This housing holds the wound stator of a 400 W servo motor and joins its front flange to the parts behind. Datum: front face z = 0, motor axis x = y = 0.
- Length 77. Outside within 95 square.
- Stator core 74.08 ±0.045 across, 35 long, enters from the rear; its front lies at z = 24. It passes 2 Nm and its heat, at up to 80 °C.
- Ahead of the core, an insulating cap of radius 35.5, 8 long, has a keyway at 45°, 3.2 wide, floor at radius 34.2.
- Front: sealed pilot for a 73 bore, 5.5 long; M4 at (22, 36), (-36, 22), (-22, -36), (36, -22); 3 mm dowel at (16.2, -37).
- Rear: sealed pilot for a 74 bore, 5.5 long; M4 at (±36, ±22); M3 at (21.5, 35.5), (-21.5, ±35.5); 3 mm dowel at (21.5, -35.5).
- M5 screws with 8.5 heads pass outside at (±31.8, ±31.8).
- IP65; 5,000 a year.

The section is the same from end to end, so I extrude it in 6063-T6, with the key rib already in a 72 mm bore. The rear is bored to 74 JS7 down to z = 24. That leaves a 1 mm shoulder that stops the core, and removes the rib where the core sits. Ahead of the shoulder the rib remains, 3 mm wide at radius 34.4, and enters the cap's keyway.

The core is 0.02 to 0.14 mm larger than the bore and is shrunk in. At 80 °C aluminium outgrows steel by 74 × 11.6×10⁻⁶ × 60 = 0.05 mm, so the loosest pairs need retaining compound.

Outside, the corners are cut back to 26.5 mm from both middle planes with an R5 root. An M5 head passes there with 1 mm to spare, and the wall is still 2.5 mm. The crowned sides measure 82 mm across and leave 4 mm at their middle. M4 threads are 12 mm deep, and all holes are blind and outside the seals.

CAD program (CadQuery, mm):

```python
"""Stator housing."""

import math
import cadquery as cq

FLANGE_T = 10
JOINT_Z = 87
STATOR_HOUSING_L = JOINT_Z - FLANGE_T
HALF, CROWN_R = 41, 700
RELIEF, RELIEF_R, BEVEL_AT, EDGE_R = 26.5, 5, 38.4, 1.2
SCREW_A, SCREW_B = 22, 36
FLANGE_SCREWS = [(SCREW_A, SCREW_B), (-SCREW_B, SCREW_A), (-SCREW_A, -SCREW_B), (SCREW_B, -SCREW_A)]
CAP_SCREWS = [(SCREW_B, SCREW_A), (-SCREW_B, SCREW_A), (-SCREW_B, -SCREW_A), (SCREW_B, -SCREW_A)]
M4 = dict(d=4, core=3.3, tap=12, drill=14.5)
M3 = dict(d=3, core=2.5, tap=7.2, drill=8.5)
FRONT_BORE, MAIN_BORE, EXTRUDED_BORE = 73, 74, 72
PILOT_L = 5.5
LEAD_L, LEAD_R = 1, 0.4
DOWEL_D = 3
DOWEL_AT = (16.2, -37)
DOWEL_SEAT = dict(d=DOWEL_D - 0.02, core=2.8, tap=6, drill=7.5)  # reamed as deep as a thread would be
STACK_Z = 34
KEY_RIB_ANGLE = 45
KEY_RIB_R = 34.4
KEY_RIB_W = 3
EAR_X = 21.5
EAR_Y = 35.5
EARS = [(EAR_X, EAR_Y), (-EAR_X, EAR_Y), (-EAR_X, -EAR_Y), (EAR_X, -EAR_Y)]
SHIELD_SCREWS, SHIELD_DOWEL = EARS[:3], EARS[3]


def lean(height, angle=3):
    return height * math.tan(math.radians(angle))


def turned_solid(points):
    """A closed (radius, z) outline revolved about Z."""
    return cq.Workplane("XZ").polyline(points).close().revolve(360, (0, 0, 0), (0, 1, 0))


def tapped_hole(size):
    """A blind tapped hole from z = 0 downward."""
    return turned_solid([
        (0, 0),
        (size["d"] / 2, 0),
        (size["d"] / 2, -size["tap"]),
        (size["core"] / 2, -size["tap"]),
        (size["core"] / 2, -size["drill"]),
        (0, -size["drill"] - lean(size["core"] / 2, 20)),
    ])


def crowned_square(length):
    d = CROWN_R - HALF
    c = (math.sqrt(2 * CROWN_R ** 2 - d ** 2) - d) / 2
    return (
        cq.Workplane("XY")
        .moveTo(c, -c)
        .threePointArc((HALF, 0), (c, c))
        .threePointArc((0, HALF), (-c, c))
        .threePointArc((-HALF, 0), (-c, -c))
        .threePointArc((0, -HALF), (c, -c))
        .close()
        .extrude(length)
    )


def outer_edge(edge):
    return max(abs(edge.Center().x), abs(edge.Center().y)) > RELIEF + 1


def profile(length):
    """The body's section: crowned sides, and corners relieved for the mounting screws."""
    relief = (
        cq.Workplane("XY")
        .polyline([(RELIEF, RELIEF), (BEVEL_AT, RELIEF), (BEVEL_AT + 5, RELIEF - 5), (50, 50), (RELIEF - 5, BEVEL_AT + 5), (RELIEF, BEVEL_AT)])
        .close()
        .extrude(length)
    )
    body = crowned_square(length)
    for k in range(4):
        body = body.cut(relief.rotate((0, 0, 0), (0, 0, 1), 90 * k))
    body = body.edges("|Z").filter(outer_edge).fillet(EDGE_R)
    return body.edges("|Z").filter(lambda e: not outer_edge(e)).fillet(RELIEF_R)


def mouth(bore, z, way):
    """The lead-in of a bore that opens at z and runs that way."""
    return [(bore / 2 + LEAD_R, z), (bore / 2, z + way * LEAD_L)]


SEAT_L, RIB_CLEAR = PILOT_L + 1, KEY_RIB_R - 0.4
STATOR_SEAT = [*mouth(MAIN_BORE, STATOR_HOUSING_L, -1), (MAIN_BORE / 2, STACK_Z - FLANGE_T), (RIB_CLEAR, STACK_Z - FLANGE_T)]
FLANGE_SEAT = [*mouth(FRONT_BORE, 0, 1), (FRONT_BORE / 2, SEAT_L), (RIB_CLEAR, SEAT_L + FRONT_BORE / 2 - RIB_CLEAR)]


def stator_profile(length):
    """The extruded section, with the key rib in its bore"""
    r, w = EXTRUDED_BORE / 2, KEY_RIB_W / 2
    root = math.sqrt(r ** 2 - w ** 2)
    bore = (
        cq.Workplane("XY")
        .moveTo(KEY_RIB_R, -w)
        .lineTo(root, -w)
        .threePointArc((-r, 0), (root, w))
        .lineTo(KEY_RIB_R, w)
        .close()
        .extrude(length)
        .edges("|Z")
        .fillet(0.5)
        .rotate((0, 0, 0), (0, 0, 1), KEY_RIB_ANGLE)
    )
    return profile(length).cut(bore)


length = STATOR_HOUSING_L
housing = stator_profile(length)
housing = housing.cut(turned_solid([(0, length), *STATOR_SEAT, *FLANGE_SEAT[::-1], (0, 0)]))

for size, places in [(M4, FLANGE_SCREWS), (DOWEL_SEAT, [DOWEL_AT])]:
    for x, y in places:
        housing = housing.cut(tapped_hole(size).mirror("XY").translate((x, y, 0)))

for size, places in [(M4, CAP_SCREWS), (M3, SHIELD_SCREWS), (DOWEL_SEAT, [SHIELD_DOWEL])]:
    for x, y in places:
        housing = housing.cut(tapped_hole(size).translate((x, y, length)))

result = housing
```
